A small camera drone needs a front cap that closes its hull and holds its lamps; 200,000 are made a year, in the body's colour. Measure forward from the lamp board's front face and up from the flat chin below: the board, 43 x 6.8 mm, has 1.9 mm holes 8 mm either side of the middle and 6 up, backed by two lugs of the chin, with headlights 18.5 either side at the same height, each behind a clear lens that is glued flush into the cap. A 2.8 mm light pipe runs forward on the centreline, 5 up, and its 3.8 mm collar must stop 9.7 ahead of the board; behind, the cap meets a hull 53 mm wide and 12.5 high, whose deck reaches forward over it in a tongue from 4.6 behind the board to 5.6 ahead.

Everything that the cap holds faces forward, so I draw the ABS moulding forward too: lamp windows, pipe bore and screw bosses then form without slides. The lower edge rises by 0.7° toward the front so that it leaves the mould.

The wall is 1.2 mm at the top and 1.4 to 1.5 mm at the front and flanks, and its upper edge follows the deck's tongue. Two 3.6 mm bosses meet the board's front face, with 1.4 mm pilots for screws that come through lug and board; the same two screws hold board and cap.

Each headlight window is up to about 6.5 mm high and wraps round the corner into the flank. A strip about 3 mm wide stays behind it and joins the top to the lower rim. The light pipe has a 3.0 mm bore, in a boss whose rear face is the collar's stop and whose front stands about 2 mm proud of the nose. A 4.0 mm counterbore from behind, down to the stop, lets the collar reach it: without it, the collar's lower edge would meet the sloping front wall 0.35 mm before that face, and the pipe would sit that much too far back. The wall keeps 1.1 mm under the counterbore. Paint matches the cap to the body.

CAD program (build123d, mm):

```python
"""Nose cap. Forward is -y and up is +z; the lamp board's front face is at y = -65.8, the flat chin at z = 39.6."""

import functools
import math
from build123d import *

WALL = 1.2
DRAFT = 1
SPLIT = 39.6                             # height of the flat chin
PILOT = 1.4
BOSS = 3.6
FORE = [[(11.5, -73.5, SPLIT, 3), (21.5, -66, SPLIT, 6), (26.6, -62.4, SPLIT, 2), (28.9, -36, SPLIT, 60), (30.3, -22, SPLIT, 6), (17, -3.5, SPLIT, 0)],
        [(14.2, -78, 43.2, 3), (25, -68, 42.6, 8), (26.45, -62.4, 42.6, 2), (28.8, -36, 43, 60), (30.2, -22.1, 43, 6), (17, -3.7, 43, 0)],
        [(14.2, -79.8, 49.3, 3), (24.4, -69.6, 49.4, 8), (26.1, -62.4, 49.6, 2), (28.6, -36, 50.8, 60), (30, -22.4, 51.3, 6), (17, -4, 49.5, 0)],
        [(13.4, -78.6, 55, 3), (20.6, -68.6, 55, 8), (23, -62.4, 55, 2), (26.2, -36, 55, 60), (27.6, -23.6, 55, 6), (15, -6.5, 55, 0)]]
FORE_TOP = [(-83, 48), (-79.5, 50), (-75.5, 51.3), (-70, 51.9), (-62, 52.1), (-48, 52.4), (-28, 52.6), (-15, 52.1), (0, 50.4)]
NOSE_SEAM = [(24.2, -61.2, 2), (14.5, -71.4, 8)]
LAMP_WINDOW, LAMP_END = [(15.4, 44.1, 1.5), (29, 42.9, 0), (29, 49.8, 0), (19.5, 49.5, 10), (13.8, 48.6, 0.5)], -64.4
LAMP_Y = -65
LAMP_Z = (42.2, 49)
NOSE_SCREW_X, NOSE_SCREW_Z = 8, 45.6
PIPE_Z, PIPE_D, PIPE_FRONT = 44.6, 2.8, -80.4
PIPE_COLLAR = -75.5
SMALL_BOARD_T = 0.8


def slope(length, draft=DRAFT):
    return abs(length) * math.tan(math.radians(draft))


def both(half):
    """A whole outline, anticlockwise, from its +x half."""
    return [*half, *((-p[0], *p[1:]) for p in reversed(half))]


def rect(x0, x1, y0, y1, r=0):
    return [(x1, y0, r), (x1, y1, r), (x0, y1, r), (x0, y0, r)]


def level(points, z):
    return [(p[0], p[1], z, p[-1]) for p in points]


def inset(points, by):
    """An anticlockwise outline drawn in on all sides; corner radii follow."""
    out = []
    for a, p, b in zip(points[-1:] + points, points, points[1:] + points[:1]):
        u, v = Vector(p[0] - a[0], p[1] - a[1]).normalized(), Vector(b[0] - p[0], b[1] - p[1]).normalized()
        move = Vector(-u.Y - v.Y, u.X + v.X) * (by / (1 + u.dot(v)))
        radius = p[-1] and max(p[-1] - math.copysign(1, u.cross(v).Z) * by, 0.2)
        out.append((p[0] + move.X, p[1] + move.Y, *p[2:-1], radius))
    return out


def outline(points):
    """A closed wire through (x, y, z, corner radius)."""
    at, corners, edges = [Vector(p[:3]) for p in points], [], []
    for a, p, b, (*_, r) in zip(at[-1:] + at, at, at[1:] + at[:1], points):
        u, v = (a - p).normalized(), (b - p).normalized()
        back = r / math.tan(math.radians(u.get_angle(v)) / 2)
        corners.append((p + u * back, p + v * back, u))
    for (start, end, u), (following, _, _) in zip(corners, corners[1:] + corners[:1]):
        if (end - start).length > 1e-6:
            edges.append(Edge.make_tangent_arc(start, -u, end))
        edges.append(Edge.make_line(end, following))
    return Wire(edges)


def skin(rings, on=Plane.XY):
    """A solid lofted from outline to outline."""
    return Solid.make_loft([on * outline(r) for r in rings], ruled=True)


def prism(points, z0, z1, draft=DRAFT, on=Plane.XY):
    """An outline (x, y, corner radius) extruded from z0 to z1; it narrows by the draft."""
    if not draft:
        return Solid.extrude(on * Face(outline(level(points, z0))), on.z_dir * (z1 - z0))
    return skin([level(points, z0), level(inset(points, slope(z1 - z0, draft)), z1)], on)


def peg(x, y, z0, z1, d, draft=DRAFT, on=Plane.XY):
    """A boss, pin or hole that is d across at z0 and narrows toward z1."""
    base = Plane(on.from_local_coords((x, y, z0)), on.x_dir, on.z_dir * math.copysign(1, z1 - z0))
    if not draft:
        return Solid.make_cylinder(d / 2, abs(z1 - z0), base)
    return Solid.make_cone(d / 2, d / 2 - slope(z1 - z0, draft), abs(z1 - z0), base)


def sky(profile, lower=0):
    """All that lies above a curved top line (y, z), right across the craft."""
    line = [Vector(-60, y, z - lower) for y, z in profile]
    ends = [line[-1], Vector(-60, line[-1].Y, 70), Vector(-60, line[0].Y, 70), line[0]]
    return Solid.extrude(Face(Wire([Edge.make_spline(line), *(Edge.make_line(a, b) for a, b in zip(ends, ends[1:]))])), (120, 0, 0))


def sides(*shapes):
    return [s for shape in shapes for s in (shape, shape.mirror(Plane.YZ))]


FRONT, SIDE = Plane.XZ, Plane.YZ     # sketch planes: (x, z) with heights along -y, and (y, z) with heights along +x


def crowned(block, top, wall, radius):
    """A hull block cut down to its curved top, with a blend along the edge outside."""
    with BuildPart() as hull:
        add(block)
        add(sky(top, wall), mode=Mode.SUBTRACT)
        if not wall:
            fillet(hull.faces().filter_by(GeomType.EXTRUSION)[0].edges(), radius)
    return hull.part.solid()


@functools.cache
def fore_body(wall=0):
    """Nose and shoulders; with a wall, the room inside them."""
    rings = [inset(both(r), wall * lean) for r, lean in zip(FORE, (1.25, 1.25, 1.2, 1.2))]
    if wall:
        rings[:2] = [level(rings[0], SPLIT - 1), level(rings[0], SPLIT + wall * 0.45), [(x, y, z + wall * 0.5, r) for x, y, z, r in rings[1]]]
    return crowned(skin(rings), FORE_TOP, wall, 1.2)


def ahead_of_seam(draft=0, reach=29.5):
    return prism(both([(reach, -100, 0), (reach, NOSE_SEAM[0][1], 0), *NOSE_SEAM]), SPLIT, 70, -draft)


def nose_zone(draft=0, reach=29.5):
    """What belongs to the nose cap: all ahead of its seam, and the rim that tucks under."""
    return ahead_of_seam(draft, reach).fuse(prism(rect(1 - reach, reach - 1, -99, NOSE_SEAM[0][1] - 0.05), SPLIT - 15, LAMP_Z[0] + 2, 0))


def lamp_window(play=0):
    return prism(inset(LAMP_WINDOW, -play), -LAMP_END, 84, -0.6, FRONT)


@functools.cache
def make_nose_cap():
    board = -LAMP_Y + SMALL_BOARD_T
    with BuildPart() as cap:
        add(fore_body())
        add(peg(0, PIPE_Z, 76.4, -PIPE_FRONT, PIPE_D + 2.3, 2, FRONT))
        add(fore_body(WALL), mode=Mode.SUBTRACT)
        add(nose_zone(), mode=Mode.INTERSECT)
        add(prism([(-82, SPLIT + 0.3, 0), (-82, SPLIT - 1, 0), (-58, SPLIT - 1, 0), (-58, SPLIT, 0)], -35, 35, 0, SIDE), mode=Mode.SUBTRACT)
        # bosses for the lamp board and the chin's lugs
        add([*sides(peg(NOSE_SCREW_X, NOSE_SCREW_Z, board, 78, BOSS, -0.6, FRONT)), peg(0, PIPE_Z, -PIPE_COLLAR, 77.8, PIPE_D + 2, -2, FRONT)])
        add(sides(peg(NOSE_SCREW_X, NOSE_SCREW_Z, board, 76, PILOT, 0.6, FRONT)), mode=Mode.SUBTRACT)
        add([*sides(lamp_window()), peg(0, PIPE_Z, 74, 82, PIPE_D + 0.2, 0, FRONT)], mode=Mode.SUBTRACT)
        # a counterbore takes the pipe's collar past the sloping front wall to its stop
        add(peg(0, PIPE_Z, 74.5, -PIPE_COLLAR, PIPE_D + 1.2, 0, FRONT), mode=Mode.SUBTRACT)
    return cap.part


result = make_nose_cap()
```
